Design the removable cover of a boat's 750 A fuse holder. Datum: centre of the base's landing deck, x lengthwise, z up.

- Latching: the deck has four slots, 14.5 x 4.1 mm, at x ±28, outer edges at y ±20.1. Their outer ledges are 2.5 mm thick, with free space below out to y ±22.
- Blocks on the base at x ±25.7, z 3.5 to 7.8, have outer faces at y ±15.5.
- Clear the stud tips: x ±58.5 at z 32.5 and x ±30.75 at z 23.5. Live plates lie at z 4 to 8, |x| 19.5 to 72, within y ±13.5; shield them at the front and long sides.
- Room: 165 x 55 mm, up to z 50.
- Fitted and removed by hand; holds under a 50 N sideways push.
- The fuse, at the centre, stays visible. Cables leave at the ends, or sideways on some boats.
- Takes 12.7 mm label tape.
- 50 °C air, UL 94 V-0, 20,000 a year.

Seeing the fuse and flexing a latch both point to clear V0 polycarbonate, moulded in a polished tool.

- The lid is 146 x 39.2 mm with a 2.5 mm wall. Its underside is at z 37.5, 5 mm above the tallest studs.
- Four legs 3 mm thick end in outward hooks that catch by 1.6 mm. Gussets brace them above z 27.7, leaving 30.5 mm to bend. Snapping in takes 1.5 x 3 x 1.6 / 30.5² = 0.77% strain. Fingers press higher up: at z 15, 12.7 mm below the gussets, freeing a hook takes 3 x 3 x 1.6 / (12.7 x (3 x 30.5 - 12.7)) = 1.4%, within the 2% or so that polycarbonate stands repeatedly.
- Pushed sideways, a leg's thick part meets the base's block after about 1.4 mm, before the hook lets go. The margin is small and must be proved on first shots.
- Three skirts a side shield the plates, except for about 6 mm at their outer ends. Each has a 1 mm web at an outward step, to be scored and broken off for a side cable. The ends stay open.
- Stepping everything outward lets the tool open without slides.
- Two recesses, 53 x 13.2 mm, take the tape. Arrows show where to pinch.

The part in FreeCAD (millimetres):

```python
"""Cover."""

import math

import FreeCAD as App
import Part
from FreeCAD import Vector

WALL = 2.5  # of the cover, and of the base's ledges
DRAFT, FINE_DRAFT = 2, 0.5
PLAY = 0.25
SIDES = (-1, 1)
BASE_W = 48.9
EDGE_R = 0.5
LID_L, LID_W, LID_R, LID_EDGE_R, LID_TOP, RIM_Z = 146, 39.2, 6, 1.8, 40, 31.2
SKIRT_IN, SKIRT_OUT, SKIRT_Z, SKIRT_STEP, SKIRT_R = 38.2, 66.4, 4.3, 1.2, 1
MID_SKIRT_L, MID_SKIRT_STEP, BREAK_Z = 35.8, 2.6, 29.3
BREAK_T = 1  # web at the break line
LEG_X, LEG_W, LEG_T, LEG_PROUD, LEG_STEP_Z, LEG_TOP_R = 28, 16.6, 3, 0.1, 6.5, 1.2
TONGUE_W, TONGUE_T, TONGUE_L = 13.6, 2, 6.5
HOOK_CATCH, HOOK_LAND, LEG_PLAY = 1.6, 0.5, 0.15
ROOT_R = 0.6  # where skirts and legs meet the rim
SCOOP_W, SCOOP_DEPTH = 10, 2.6
GUSSET_PITCH, GUSSET_T, GUSSET_Y, GUSSET_H = 12.4, 1.4, 7, 11
RECESS_X, RECESS_L, RECESS_W, RECESS_DEPTH, WINDOW_L = 42, 53, 13.2, 0.4, 24  # for 12.7 label tape
ARROW_Y, ARROW_PITCH, ARROW_LENGTHS, ARROW_W, ARROW_H = 9.8, 2, (8.5, 5, 1.5), 1, 0.4

O, X, Y, Z = Vector(0, 0, 0), Vector(1, 0, 0), Vector(0, 1, 0), Vector(0, 0, 1)


def lean(height, angle=FINE_DRAFT):
    """How far a drafted face moves over this height."""
    return height * math.tan(math.radians(angle))


LEG_Y = LID_W / 2 + LEG_PROUD + lean(RIM_Z)  # a leg's outer face at its shoulder
SLOT_OUT = LEG_Y + LEG_PLAY
HOOK_Z = -WALL - PLAY  # the hooks catch under the deck


def upright(across, corners):
    """An upright face from corners (distance across, z). A third number is the corner's radius."""
    points = [across * c[0] + Z * c[1] for c in corners]
    bends = []
    for i, corner in enumerate(corners):
        start = end = point = points[i]
        arc = None
        if len(corner) == 3:
            radius = corner[2]
            back = (points[i - 1] - point).normalize()
            ahead = (points[(i + 1) % len(points)] - point).normalize()
            half = back.getAngle(ahead) / 2
            start = point + back * (radius / math.tan(half))
            end = point + ahead * (radius / math.tan(half))
            middle = point + (back + ahead).normalize() * (radius / math.sin(half) - radius)
            arc = Part.Arc(start, middle, end).toShape()
        bends.append((start, end, arc))
    edges = []
    for i, (start, end, arc) in enumerate(bends):
        edges.append(Part.makeLine(bends[i - 1][1], start))
        if arc:
            edges.append(arc)
    return Part.Face(Part.Wire(edges))


def both_sides(corners):
    """Corners of a right half, followed by their mirror images."""
    return corners + [(-c[0],) + c[1:] for c in reversed(corners)]


def rounded_rectangle(length, width, radius, z):
    x, y = length / 2 - radius, width / 2 - radius
    centres = [(x, y), (-x, y), (-x, -y), (x, -y)]
    arcs = [Part.makeCircle(radius, Vector(cx, cy, z), Z, 90 * i, 90 * i + 90)
            for i, (cx, cy) in enumerate(centres)]
    edges = []
    for i, arc in enumerate(arcs):
        edges += [Part.makeLine(arcs[i - 1].Vertexes[-1].Point, arc.Vertexes[0].Point), arc]
    return Part.Wire(edges)


def slot(length, width, z):
    r = width / 2
    x = length / 2 - r
    return Part.Wire([
        Part.makeLine(Vector(-x, -r, z), Vector(x, -r, z)),
        Part.makeCircle(r, Vector(x, 0, z), Z, -90, 90),
        Part.makeLine(Vector(x, r, z), Vector(-x, r, z)),
        Part.makeCircle(r, Vector(-x, 0, z), Z, 90, 270),
    ])


def drafted_block(length, width, radius, top, edge_r):
    """A rounded block that narrows upward from the rim, with a rounded top edge.

    It is a middle piece, with a straight piece and two revolved corners at each end.
    """
    inset = lean(top - RIM_Z, DRAFT)
    x, y = length / 2 - radius, width / 2 - radius
    middle = upright(Y, both_sides([(width / 2, RIM_Z), (width / 2 - inset, top, edge_r)]))
    middle = middle.translated(X * -x).extrude(X * (2 * x))
    border = upright(X, [(0, RIM_Z), (radius, RIM_Z), (radius - inset, top, edge_r), (0, top)])
    corner = border.revolve(O, Z * -1, 90)
    end = [
        border.translated(Vector(x, -y, 0)).extrude(Y * (2 * y)),
        corner.translated(Vector(x, -y, 0)),
        corner.rotated(O, Z, 90).translated(Vector(x, y, 0)),
    ]
    return middle.multiFuse(end + [p.rotated(O, Z, 180) for p in end]).removeSplitter()


def splayed(points):
    """Points of a side wall's section, moved outward by the draft below the rim."""
    return [(y + lean(RIM_Z - z), z) for y, z in points]


def skirt_outside(bottom, step):
    y = LID_W / 2
    return splayed([(y, RIM_Z), (y, BREAK_Z), (y + step, BREAK_Z - step), (y + step, bottom)])


def skirt(length, bottom, step):
    """A break-off panel. Its neck tapers to a web at the outward step, where it is scored with a knife and bent off."""
    web = LID_W / 2 - BREAK_T
    inner = max(web, LID_W / 2 + step - WALL)
    section = upright(Y, splayed([(inner, bottom), (inner, BREAK_Z - step - BREAK_T), (web, BREAK_Z),
                                  (LID_W / 2 - WALL, RIM_Z)]) + skirt_outside(bottom, step))
    panel = section.translated(X * -length).extrude(X * (2 * length))
    face = upright(X, both_sides([
        (length / 2 - lean(RIM_Z - bottom), bottom, SKIRT_R),
        (length / 2, RIM_Z, ROOT_R),
        ((length + WALL) / 2, RIM_Z),
        ((length + WALL) / 2, RIM_Z + WALL),
    ]))
    return panel.common(face.extrude(Y * BASE_W)).removeSplitter()


def leg():
    """A snap leg with its shoulders, tongue and outward hook, braced to the lid by two gussets.

    Its thick part stands nearer to the base's block than the hook is deep, so a cover that is pushed sideways stays hooked.
    A pinched leg bends, and its hook is free before it meets the block.
    """
    inner, top, nose = LID_W / 2 + LEG_PROUD - LEG_T, LEG_Y - lean(LID_TOP), SLOT_OUT + HOOK_CATCH
    ceiling, tongue, root = LID_TOP - WALL, LEG_Y - TONGUE_T, LEG_W / 2 + lean(RIM_Z)
    flank = root + ROOT_R + PLAY
    section = upright(Y, [
        (LID_W / 2 - WALL - SCOOP_DEPTH, LID_TOP),
        (inner, RIM_Z),
        (inner + lean(RIM_Z - LEG_STEP_Z), LEG_STEP_Z + PLAY),
        (tongue - lean(LEG_STEP_Z), LEG_STEP_Z - PLAY),
        (tongue - lean(HOOK_Z), HOOK_Z),
        (tongue + 2 * PLAY, -TONGUE_L),
        (LEG_Y - PLAY, -TONGUE_L),
        (nose, HOOK_Z - HOOK_LAND),
        (nose, HOOK_Z),
        (LEG_Y - lean(HOOK_Z), HOOK_Z, PLAY),
        (top, LID_TOP, LEG_TOP_R),
    ])
    part = section.translated(X * -LEG_W).extrude(X * (2 * LEG_W))
    face = upright(X, both_sides([
        (TONGUE_W / 2 - lean(TONGUE_L), -TONGUE_L, SKIRT_R),
        (TONGUE_W / 2, 0),
        (LEG_W / 2, 0),
        (root, RIM_Z, ROOT_R),
        (flank, RIM_Z),
        (flank + lean(LID_TOP - RIM_Z), LID_TOP),
    ]))
    part = part.common(face.extrude(Y * BASE_W))
    # Outside the rim it narrows upward
    for s in SIDES:
        beside = upright(X, [(s * root, RIM_Z), (s * LEG_W, RIM_Z), (s * LEG_W, LID_TOP), (s * LEG_W / 2, LID_TOP)])
        part = part.cut(beside.translated(Y * (LID_W / 2 - WALL + PLAY)).extrude(Y * BASE_W))
    brace = upright(Y, [(GUSSET_Y, ceiling), (tongue, ceiling - GUSSET_H), (tongue, ceiling)])
    brace = brace.translated(X * -LEG_W).extrude(X * (2 * LEG_W))
    gusset = upright(X, both_sides([(GUSSET_T / 2 - lean(GUSSET_H), ceiling - GUSSET_H), (GUSSET_T / 2, ceiling)]))
    gusset = gusset.extrude(Y * BASE_W)
    gussets = [gusset.translated(X * (s * GUSSET_PITCH / 2)).common(brace) for s in SIDES]
    return part.multiFuse(gussets).removeSplitter()


hollow = drafted_block(LID_L - 2 * WALL, LID_W - 2 * WALL, LID_R - WALL, LID_TOP - WALL, EDGE_R)
snap_leg = leg()
end_skirt, mid_skirt = skirt(SKIRT_OUT - SKIRT_IN, SKIRT_Z, SKIRT_STEP), skirt(MID_SKIRT_L, PLAY, MID_SKIRT_STEP)

cover = drafted_block(LID_L, LID_W, LID_R, LID_TOP, LID_EDGE_R).cut(hollow)
side = [mid_skirt]
for s in SIDES:
    side.append(end_skirt.translated(X * (s * (SKIRT_IN + SKIRT_OUT) / 2)))
    side.append(snap_leg.translated(X * (s * LEG_X)))
cover = cover.multiFuse(side + [p.rotated(O, Z, 180) for p in side]).removeSplitter()

# A scoop at the top of each leg
scoop_y = LID_W / 2 - SCOOP_DEPTH
scoops = []
for s in SIDES:
    scoop = upright(Y, [(s * LEG_Y, RIM_Z), (s * LEG_Y, LID_TOP), (s * scoop_y, LID_TOP)])
    for x in (-LEG_X, LEG_X):
        scoops.append(scoop.translated(X * (x - SCOOP_W / 2)).extrude(X * SCOOP_W))
cover = cover.cut(scoops).removeSplitter()
scoop_edges = [e for e in cover.Edges
               if abs(e.CenterOfMass.z - LID_TOP) < 0.001
               and abs(abs(e.CenterOfMass.y) - scoop_y) < 0.001
               and abs(e.Length - SCOOP_W) < 0.001]
cover = cover.makeFillet(LID_EDGE_R, scoop_edges)

# Label recesses and the viewing window
window = Part.Face(rounded_rectangle(WINDOW_L, RECESS_W, EDGE_R, LID_TOP)).extrude(Z * -RECESS_DEPTH)
recess = Part.Face(rounded_rectangle(RECESS_L, RECESS_W, EDGE_R, LID_TOP)).extrude(Z * -RECESS_DEPTH)
cover = cover.cut([window] + [recess.translated(X * (s * RECESS_X)) for s in SIDES])

# Arrows of three bars point to the legs, which are pinched below the rim, a pair at a time, to free the cover
bars = []
for row, length in enumerate(ARROW_LENGTHS):
    bar = Part.Face(slot(length, ARROW_W, LID_TOP)).extrude(Z * ARROW_H)
    for sx in SIDES:
        for sy in SIDES:
            bars.append(bar.translated(Vector(sx * LEG_X, sy * (ARROW_Y + row * ARROW_PITCH), 0)))
cover = cover.multiFuse(bars).removeSplitter()

result = cover
Part.show(result)
```
